The tilting wrist of a painting arm hangs in a fork. One side is carried by its reducer. This part carries the other side, and a drive shaft runs through its middle.

Datum: the wrist body's side face, on the tilt axis.
- Body: Ø36 H7 bore, four M3 threads on Ø43.
- Fork: a ball bearing with a 50 mm bore, from 6 to 13 mm outside the face. The part is put in through it.
- Drive shaft: two bearings with rubber seals, 8 × 16 × 5, one from 17 to 12 mm inside the face and one from 9 to 14 mm outside. Both must run true to the tilt axis, for the sake of the gears.
- A belt pulley begins 23 mm outside the face.
- Radial load up to 500 N; tilt ±115°.
- Grease inside the body must not reach the belt.
- 300 a year.

Three fits have to share one axis: the spigot in the body, the seat of the 50 mm bearing and the bore for the shaft's bearings. All three can be turned in one chucking from C45 bar, and that settles the shape.

The spigot is 35.97 mm across and 17 mm long. It has a groove for an O-ring, which keeps grease from creeping out round the spigot; the seals of the shaft's bearings close the way through the bore. The seat is 49.97 mm, a slip fit, so the part can be slid through the bearing and bonded with retaining compound. A pressed fit would load both bearing and fork during assembly. The step between the two diameters rests on the body's face.

The bore is 15.99 mm over 31 mm and grips both small bearings, with a spacer between them. A 13.6 mm lip at the outer end stops the stack.

Four M3 screws pass right through from outside. The part ends 16 mm outside the face, so their heads still clear the pulley by about 4 mm.

CAD program (FreeCAD, mm):

```python
"""Trunnion. z = 0 is its inner end, 17 mm inside the body's side face, and z points outward.

FORK_LEFT, WRIST_R and MITRE_BACK count from the wrist's centre, 35 mm inside that face.
"""

import math
import FreeCAD as App
import Part
from FreeCAD import Vector

CLEARANCE = {2: 2.4, 3: 3.4, 4: 4.5, 5: 5.5, 6: 6.6, 8: 9, 10: 11, 12: 13.5}  # ISO 273 medium
SLIP = 0.03  # a spigot is this much under its H7 bore, and a bonded journal under its ring
PRESS = 0.02  # the bore is half of this under the small bearings' outside diameter
GROOVE_WIDTH = 2.8
GROOVE_DEPTH = 1.6

FORK_LEFT = -48
SUPPORT_BORE = 50
WRIST_R = 35
WRIST_BORE = 36
MITRE_BACK = 18
SMALL_D = 16
SMALL_LIP = 13.6

edge = 0.4
spigot_r = (WRIST_BORE - SLIP) / 2
journal_r = (SUPPORT_BORE - SLIP) / 2
flange_r = (SUPPORT_BORE + 3) / 2
bore_r = (SMALL_D - PRESS / 2) / 2
lip_r = SMALL_LIP / 2

shoulder = WRIST_R - MITRE_BACK
flange = shoulder + 0.5 - FORK_LEFT - WRIST_R
length = flange + 2.5
lip = length - 2

# Half section with broken edges
points = [
    (bore_r + edge, 0),
    (spigot_r - edge, 0),
    (spigot_r, edge),
    (spigot_r, shoulder),
    (journal_r - edge, shoulder),
    (journal_r, shoulder + edge),
    (journal_r, flange),
    (flange_r - edge, flange),
    (flange_r, flange + edge),
    (flange_r, length - edge),
    (flange_r - edge, length),
    (lip_r + edge, length),
    (lip_r, length - edge),
    (lip_r, lip + edge),
    (lip_r + edge, lip),
    (bore_r, lip),
    (bore_r, edge),
]
outline = Part.makePolygon([Vector(r, 0, z) for r, z in points + points[:1]])
piece = Part.Face(outline).revolve(Vector(0, 0, 0), Vector(0, 0, 1), 360)

# for an O-ring: the bore that it seals in, and its height
d, z = WRIST_BORE, 11
base = Vector(0, 0, z - GROOVE_WIDTH / 2)
groove = Part.makeCylinder(d / 2 + 1, GROOVE_WIDTH, base).cut(
    Part.makeCylinder(d / 2 - GROOVE_DEPTH, GROOVE_WIDTH, base)
)

# Clearance holes for the trunnion screws
size = 3
grip = length + MITRE_BACK - WRIST_R
depth = grip + 0.5
holes = []
for k in range(4):
    a = math.radians(45 + 360 * k / 4)
    spot = Vector(43 / 2 * math.cos(a), 43 / 2 * math.sin(a), length - depth)
    holes.append(Part.makeCylinder(CLEARANCE[size] / 2, depth, spot))

result = piece.cut([groove] + holes)
Part.show(result)
```
